Between a robot's black face visor and the display behind it there is a 1.5 mm gap, which would let in dust and rattle. We want it closed by something soft that never shows in front of the picture.

Measured from the centre of the front of the display's case:

- The visor's opening is 264 x 162 mm, with almost square corners.
- Round it, the visor's underside has a flat about 3 mm wide, parallel to the glass.
- The display's steel case is 284 x 176 mm. The glass lies flush in its front and is as large as the picture.
- The picture is 256 x 144 mm and sits 5 mm low.

The part is fixed to the visor before the display goes in. It must follow small errors in the formed visor without pressing hard on the glass. Indoor use; 100 pieces a year.

A soft part has to fill 1.5 mm and forgive a formed edge, so it is foam, 2 mm thick, squeezed by a quarter. Cut from sheet by laser, it needs no tool at this number.

It is one closed ring, without joints that could gape. The inner edge follows the visor's opening, 264 x 162 mm, so nothing stands out in front of the glass. It stays 4 mm from the picture at both sides and at the bottom, where the picture sits low. At the two lower corners, which are slightly rounded, about 1.5 mm is left.

The ring is 2.5 mm wide, just inside the 3 mm flat that it is bonded to. Its outside is then 269 x 167 mm, well within the case, so the foam bears on the case's flat front all round, and not on the glass.

The model, in FreeCAD:

```python
"""Visor tape."""

import math
import FreeCAD as App
import Part
from FreeCAD import Vector

VISOR = ((-22, 219, 159, 2.2, 0), (-14, 216, 157, 2.2, 0), (-1, 207, 151, 2.2, 0), (11, 188, 137, 2.5, 0), (17, 166, 118, 3.6, 0), (19, 150, 105, 8, 0.01),
         (18, 143, 98, 12, 0.02), (12, 140, 93, 14, 0.01), (7, 137, 87, 18, 0), (3, 133, 82, 22, 0), (-1, 129, 77, 24, 0))
BEZEL_LIP = 1
TAPE_W, TAPE_T = 2.5, 2  # foam, squeezed by 25 to 30 % between lip and display


def blend(rows, u):
    """The row at u, from 0 to len(rows) - 1, on the cubic B-spline that the rows control."""
    beyond = lambda a, b: [2 * p - q for p, q in zip(a, b)]
    padded = [beyond(rows[0], rows[1]), *rows, beyond(rows[-1], rows[-2])]
    k = min(max(int(u), 0), len(rows) - 2)
    t = u - k
    weights = ((1 - t) ** 3, 3 * t ** 3 - 6 * t * t + 4, -3 * t ** 3 + 3 * t * t + 3 * t + 1, t ** 3)
    return [sum(w * v for w, v in zip(weights, column)) / 6 for column in zip(*padded[k:k + 4])]


def oval(turn, fullness):
    c, s = math.cos(turn), math.sin(turn)
    r = (abs(c) ** fullness + abs(s) ** fullness) ** (-1 / fullness)
    return r * c, r * s


def bezel_point(rows, u, turn):
    """The bezel's point at u and turn, laid flat at z = 0."""
    _, a, b, fullness, bow = blend(rows, u)
    x, y = oval(turn + 0.17 * math.sin(4 * turn), fullness)
    return Vector(a * x * (1 - bow * y * y), b * y * (1 - bow * a / b * x * x), 0)


def normal(rows, u, turn, step=0.01):
    along = bezel_point(rows, u, turn + step) - bezel_point(rows, u, turn - step)
    return along.cross(Vector(0, 0, 1)).normalize()


def bezel_outline(rows, u, grown, count=64):
    turns = [math.pi / 2 + 2 * math.pi * k / count for k in range(count)]
    points = [bezel_point(rows, u, t) + normal(rows, u, t) * grown for t in turns]
    curve = Part.BSplineCurve()
    curve.interpolate(Points=points, PeriodicFlag=True, Parameters=[float(k) for k in range(count + 1)])
    return Part.Face(Part.Wire([curve.toShape()]))


def bezel_mouth(rows, grown=0):
    """The opening over the glass."""
    return bezel_outline(rows, len(rows) - 2, grown - BEZEL_LIP)


height = Vector(0, 0, TAPE_T)
ring = bezel_mouth(VISOR, TAPE_W).extrude(height).cut(bezel_mouth(VISOR).extrude(height))

result = ring
Part.show(result)
```
